The scrubbing surface of a pool robot's brush is built up from equal rings, six to a core and twelve to a robot, so 360,000 a year. The core is a tube 58 mm across with 132 mm of length for the six; two opposite keys run along it, each 2.4 mm wide and 1.3 mm high, and a flange of 64 mm closes its end. The floor lies 48 mm from the core's axis. Cleaning must be continuous, without a moment when nothing touches. The robot presses on the floor with only about 5 N in all, so a row of six rings has to give way under 1 N, or the tyres lose their grip. Tiles, sand and chlorine wear on it.

Such a light touch needs thin, soft blades, so the ring is moulded in TPE.

Blades reach 48.8 mm, 0.8 mm past the floor. They touch it within acos(48 / 48.8) = 10.4° either side of straight down, a window of 21°. With 24 blades one comes every 15°, so at least one row always touches; sixteen would leave gaps.

Each blade is 16.8 mm long, 1.5 mm thick at the root and 1.1 mm at the tip before draft, on average about 1.1 mm. For a TPE of 5 MPa a row buckles at π² x 5 x 14.2 / (4 x 16.8²) = 0.6 N.

The ring's 22 mm length suits the mould: draft thins a tip to 0.7 mm at one end, where a blade of 132 mm would run out to nothing. Blades stop 0.6 mm short of the next ring, so each bends alone. The bore, 58.3 mm at its wide end, has two grooves for the keys, which carry the torque.

The model, in FreeCAD:

```python
"""Blade ring. One width of the brush; the slits between its tongues are the gaps from ring to ring."""

import math

import FreeCAD as App
import Part
from FreeCAD import Vector

BRUSH_R = 48.8
BRUSH_ROOT = 32
BLADES = 24
BLADE_WALLS = (1.5, 1.1)  # root and tip: a row gives way under 1 N, so the tyres stay down
CORE_R = 29
RING_L = 22


def span(middle, size):
    return middle - size / 2, middle + size / 2


def outline(xs, halves, z, inset=0):
    """A trapezoid about the x axis at height z, with half widths at its two ends and all sides moved in by inset."""
    slope = (halves[1] - halves[0]) / (xs[1] - xs[0])
    x0, x1 = xs[0] + inset, xs[1] - inset
    y0, y1 = [halves[0] + slope * (x - xs[0]) - inset * math.hypot(1, slope) for x in (x0, x1)]
    points = [Vector(x0, -y0, z), Vector(x1, -y1, z), Vector(x1, y1, z), Vector(x0, y0, z)]
    return Part.makePolygon(points + points[:1])


def raise_(xs, halves, start, end, draft):
    """Raises a trapezoid from height start to height end; it narrows on the way by the draft."""
    inset = abs(end - start) * math.tan(math.radians(draft))
    return Part.makeLoft([outline(xs, halves, start), outline(xs, halves, end, inset)], True, True)


def peg(d, start, end, draft):
    """A drafted round boss or hole."""
    length = abs(end - start)
    end_r = d / 2 - length * math.tan(math.radians(draft))
    return Part.makeCone(d / 2, end_r, length, Vector(0, 0, start), Vector(0, 0, end - start))


CORE_KEY = (2.4, 1.3)

root, tip = [t / 2 for t in BLADE_WALLS]
ring = peg(2 * BRUSH_ROOT + 0.2, 0, RING_L, 0.55)
blade = raise_((BRUSH_ROOT - 1, BRUSH_R), (root, tip), 0, RING_L - 0.6, 0.55)
blades = [blade.rotated(Vector(0, 0, 0), Vector(0, 0, 1), 360 * k / BLADES) for k in range(BLADES)]
ring = ring.multiFuse(blades).removeSplitter()

ring = ring.cut(peg(2 * CORE_R + 0.3, RING_L, 0, 0.52))
key_half = (CORE_KEY[0] + 0.5) / 2
ring = ring.cut(raise_(span(0, 2 * (CORE_R + CORE_KEY[1]) + 0.5), (key_half, key_half), RING_L, 0, 0.52))

result = ring.removeSplitter()
Part.show(result)
```
